A steering sleeve, 44 mm in diameter, hangs by its flange in an outboard's swivel housing. Someone lifting the leg by hand can pull it upward with about 150 N, and this part keeps it from coming out. With the lower bush's flange face as datum (58 mm across, plastic, standing still), the sleeve reaches 12.2 mm further down. The part turns with the sleeve and rubs on that face. It must come off with a hand tool for new bushes, and it is often wet. One per motor, 30 a year.

A snap ring would need a groove in a thin sleeve and would rub on a narrow edge. I use a plain collar, turned from 6061-T6 bar and anodised, held by one M6 set screw.

At 60 mm outside it covers the whole 58 mm flange, so the plastic is pressed evenly. The bore is 44.1 mm, which slides on by hand. That leaves a wall of 8 mm, just the length of a short set screw, so nothing stands out to catch a cable or a finger.

The ring is 12 mm high, within the sleeve's end, and the screw is tapped at mid-height with 3 mm of metal above and below the thread. Edges at bore and rim have 0.5 mm chamfers, so they do not cut into the bush. It has no other features.

CAD program (build123d, mm):

```python
"""Sleeve ring.

z = 0 is its lower face, flush with the sleeve's end and 12.2 below the bush's flange face; z points up to the bush.
"""

from build123d import *

SLEEVE_D = 44
RING_D = 60
RING_H = 12
SLEEVE_RING = ([(RING_D, 0, 0.5), (RING_D, RING_H, 0.5)], [(SLEEVE_D + 0.1, 0, 0.5), (SLEEVE_D + 0.1, RING_H, 0.5)])


def at(origin, x=(1, 0, 0), z=(0, 0, 1)):
    return Plane(origin, x, z).location


def half_section(outside, inside=()):
    """Half of a turned piece, from (diameter, z, chamfer) along its outside and its bore."""
    corners = [*outside, *reversed(inside or [(0, outside[0][1]), (0, outside[-1][1])])]
    with BuildSketch(Plane.XZ) as half:
        Polygon(*[(d / 2, z) for d, z, *_ in corners], align=None)
        for d, z, size in (c for c in corners if len(c) == 3):
            chamfer(half.vertices().sort_by_distance((d / 2, z, 0))[0], size)
    return half.sketch


def turned(outside, inside=()):
    with BuildPart() as piece:
        revolve(half_section(outside, inside).faces(), Axis.Z)
    return piece.part


def radial(radius, z, turn=0):
    """A place on a round piece that looks outward, turn degrees from X."""
    return Rot(Z=turn) * at((radius, 0, z), (0, 0, 1), (1, 0, 0))


outline = SLEEVE_RING
radius = RING_D / 2
z = RING_H / 2
d = 6

with BuildPart() as piece:
    add(turned(*outline))
    with Locations(radial(radius, z, 180)):
        Hole(d / 2, radius)

result = piece.part
```
